Design the cam that trips two limit switches when a lifting frame runs past its bottom or top station. It sits on the outer end of an arm 25 mm square; heights are from the arm's centre.

With the frame at the bottom station one switch roller stands 47 mm below the centre; at the top station the other stands 47 mm above. Each roller is 12 mm in diameter and 4 mm wide, centred 6 mm beyond the arm's end. Left free, it reaches to 3.7 mm behind the arm's rear face. The switch opens when pressed 2 mm and has 6 mm of stroke; press it about 4 mm.

It must open 12 mm past the station and stay open while the frame runs into its rubber buffers, which it touches 55 mm past at the latest. Speed is 128 mm/s. One per machine, 20 a year.

Both switches need the same action in opposite directions, so one symmetrical cam serves both. It is laser-cut from 12 mm S235 plate; the 4 mm roller then has 4 mm to spare on each side.

The flat lies 7.7 mm behind the arm's rear face and presses the roller by 4 mm, which leaves 2 mm of its stroke. It is 60 mm long. With 30 degree ramps the switch opens 5 mm before the flat: 30 + 5 = 35 mm from the centre, which the roller reaches 47 − 35 = 12 mm past the station. At 55 mm past, the roller is 8 mm beyond the centre and still on the flat, with 22 mm left for the buffers' give.

The ramps drop 10 mm, so their feet start 6 mm clear of the free roller and can't catch it. The cam is 25 mm deep. That laps the arm's end by 17 mm, enough for a weld.

The part in CadQuery (millimetres):

```python
"""Lift cam, drawn lying down: x runs up from the arm's centre, y to the rear with the flat on y = 0, and z outward from the arm's end."""

import math
import cadquery as cq

RAMP = 30  # degrees
# on the arm's end
FLAT = 60
RISE = 10
BACK = 25
T = 12

half, foot = FLAT / 2, FLAT / 2 + RISE / math.tan(math.radians(RAMP))
cam = (
    cq.Workplane("XY")
    .polyline([
        (half, 0),
        (-half, 0),
        (-foot, -RISE),
        (-foot, -BACK),
        (foot, -BACK),
        (foot, -RISE),
    ])
    .close()
    .extrude(T)
)

result = cam
```
